Design the right-hand side of a bench-top tube loader; it joins base, back and valve plate and carries about 30 N. Measure x from the loader's middle, z from the bench, and y rearward from a plane 43 mm ahead of the valve plate. Outside width is limited to x 107. The base plate's top is at z 7, with M4 threads at x 94, y 76 and 98. The valve plate's flange lies against your part at x 105, with 4.5 mm holes at y 56, z 90, 240 and 390. The rear panel's front is at y 113, with 4.5 mm holes at x 94, z 30 and 400. The front cover's cheek is at x 103.3 and ends at y 20. A trim glued on outside has its front edge through (y, z) -18, 6; -8, 140; -38, 270; -88, 352; -150, 400; -215, 420, and should hide yours. The lid starts at z 420. Solvent splashes. 150 a year.

One bent sheet can do all three joints. I use 2 mm 5052, which bends without cracking, laser-cut with all its holes, deburred and powder coated against splashes.

The web fills x 105 to 107, so the front cover's cheek slides inside it with 1.7 mm to spare. Two flanges turn inward. The lower one, 20 mm wide, lies on the base plate and has two 4.5 mm holes. It starts at y 24, behind the end of the front cover. The rear one is 22 mm wide and ends flush with the rear panel's front; its 5.4 mm holes take M4 clinch nuts, so the panel comes off from outside.

For the valve plate I put three 4 mm holes in the web for pressed-in studs. Nothing stands out on the outside, and the nuts go on from inside.

The front edge is a smooth curve 3 mm behind the trim's for most of its height, further back at the top, so the cut edge stays hidden.

The model, in CadQuery:

```python
"""Loader right side."""

import math
import cadquery as cq

UP = (0, 0, 1)
FRONT = (0, -1, 0)

SHEET = 2
BEND = 2 * SHEET  # outside radius
FLANGE = 20
CLEAR = {2: 2.4, 3: 3.4, 4: 4.5, 5: 5.5}
CLINCH_HOLE = {3: 4.2, 4: 5.4}
LOADER_W, LOADER_BACK, LOADER_TOP = 214, 115, 420
LOADER_RIM = 20
STRIPE_FRONT = [(-18, 6), (-8, 140), (-38, 270), (-88, 352), (-150, 400), (-215, LOADER_TOP)]
STICK_FOOT_H, BASE_T = 3, 4
BASE_TOP = STICK_FOOT_H + BASE_T

LOADER_PLATE_Y = 43
LOADER_STUDS = [(LOADER_PLATE_Y + 13, z) for z in (90, 240, 390)]
LOADER_BASE_SCREWS = [(LOADER_W / 2 - 13, y) for y in (76, 98)]
LOADER_REAR_SCREWS = [(LOADER_W / 2 - 13, z) for z in (30, 400)]


def flange(start, end, inward, up, height):
    """A square bend whose outside corner runs from start to end, and its leg; the sheet that it leaves lies toward inward."""
    run = cq.Vector(end) - cq.Vector(start)
    plane = cq.Plane(start, inward, cq.Vector(inward).cross(cq.Vector(up)))
    mid = 1 - math.sqrt(0.5)
    return (
        cq.Workplane(plane)
        .moveTo(BEND, 0)
        .threePointArc((BEND * mid, BEND * mid), (0, BEND))
        .lineTo(0, height)
        .lineTo(SHEET, height)
        .lineTo(SHEET, BEND)
        .threePointArc((SHEET + SHEET * mid, SHEET + SHEET * mid), (BEND, SHEET))
        .close()
        .extrude(-run.Length)
    )


outer, inward, low, back = LOADER_W / 2, (-1, 0, 0), BASE_TOP + BEND, LOADER_BACK - SHEET
edge = [(STRIPE_FRONT[0][0] + 3, low)] + [(y + 3, z) for y, z in STRIPE_FRONT[1:-1]] + [(STRIPE_FRONT[-1][0] + 25, LOADER_TOP - 3)]

panel = (
    cq.Workplane("YZ", origin=(outer, 0, 0))
    .moveTo(*edge[0])
    .spline(edge[1:], includeCurrent=True)
    .lineTo(edge[-1][0], LOADER_TOP)
    .lineTo(back - BEND, LOADER_TOP)
    .lineTo(back - BEND, low)
    .close()
    .extrude(-SHEET)
)
panel = panel.union(flange((outer, LOADER_RIM + 4, BASE_TOP), (outer, back - 2 * BEND, BASE_TOP), UP, inward, FLANGE))
panel = panel.union(flange((outer, back, low), (outer, back, LOADER_TOP), FRONT, inward, FLANGE + 2))

studs = cq.Workplane("YZ", origin=(outer, 0, 0)).pushPoints(LOADER_STUDS).circle(4 / 2).extrude(-SHEET)
base_screws = cq.Workplane("XY", origin=(0, 0, BASE_TOP)).pushPoints(LOADER_BASE_SCREWS).circle(CLEAR[4] / 2).extrude(SHEET)
rear_screws = cq.Workplane("XZ", origin=(0, back, 0)).pushPoints(LOADER_REAR_SCREWS).circle(CLINCH_HOLE[4] / 2).extrude(SHEET)

result = panel.cut(studs).cut(base_screws).cut(rear_screws)
```
